- Holds a track guide at its distance from a robot's side wall. Four share each guide.
- From the wall's outer face: a 1 mm washer, then this part, then the guide's near face at 33.5 mm. The guide is 5 mm thick.
- M4 x 14 screws at both ends. Wall and washers use up 8 mm of one; guide and washer use 6 mm of the other.
- Worst load: the laden robot's 178 N on the guide in line with two of them, so 89 N on each, crosswise, at the guide's mid-plane.
- The guide comes off for repairs, when the wall's inner side is closed up. Something must stop the part from turning with its screw.
- Mud and water; 4,000 a year.

The distances leave 32.5 mm, and this length must be alike on all four or the guide stands crooked. Turned bar gives that cheaply: 8 mm aluminium 6061-T6, faced at both ends.

The load acts 35 mm from the inner end, where the M4 thread hollows the bar. Its section there is 47 mm³, so 89 x 35 / 47 = 66 MPa.

A 3.3 mm hole runs through, tapped M4 for 11 mm from each end. The screws reach 6 and 8 mm in, so neither can bottom before it clamps.

The bar is round and gives a spanner no hold. A 3 mm hole across its middle takes a 2.5 mm hex key as a tommy bar. It leaves about 22 mm³ there, so 89 x 19 / 22 = 77 MPa is the bar's highest stress, well under the 275 MPa at which the alloy yields.

CAD program (FreeCAD, mm):

```python
"""Standoff. z = 0 is its inner end, on the washer, 1 mm out from the wall's outer face; z points to the guide."""

import FreeCAD as App
import Part
from FreeCAD import Vector

TRACK_X = 162
GUIDE_T = 5
STANDOFF_D, STANDOFF_TAP = 8, 11
TOMMY_HOLE = 3  # across a stand-off: a 2.5 mm key holds it while its screws are turned
PLATE = 6
OUTER_X = 123
OUTER_FACE = OUTER_X + PLATE / 2
M4 = 4
M4_PILOT = 3.3
WIDE_WASHER = (11, 1)
STANDOFF_L = TRACK_X - GUIDE_T / 2 - OUTER_FACE - WIDE_WASHER[1]

standoff = Part.makeCylinder(STANDOFF_D / 2, STANDOFF_L)
standoff = standoff.cut(Part.makeCylinder(M4_PILOT / 2, STANDOFF_L))
for z in (0, STANDOFF_L - STANDOFF_TAP):
    standoff = standoff.cut(Part.makeCylinder(M4 / 2, STANDOFF_TAP, Vector(0, 0, z)))
standoff = standoff.cut(
    Part.makeCylinder(TOMMY_HOLE / 2, 2 * STANDOFF_D, Vector(-STANDOFF_D, 0, STANDOFF_L / 2), Vector(1, 0, 0))
)

result = standoff
Part.show(result)
```
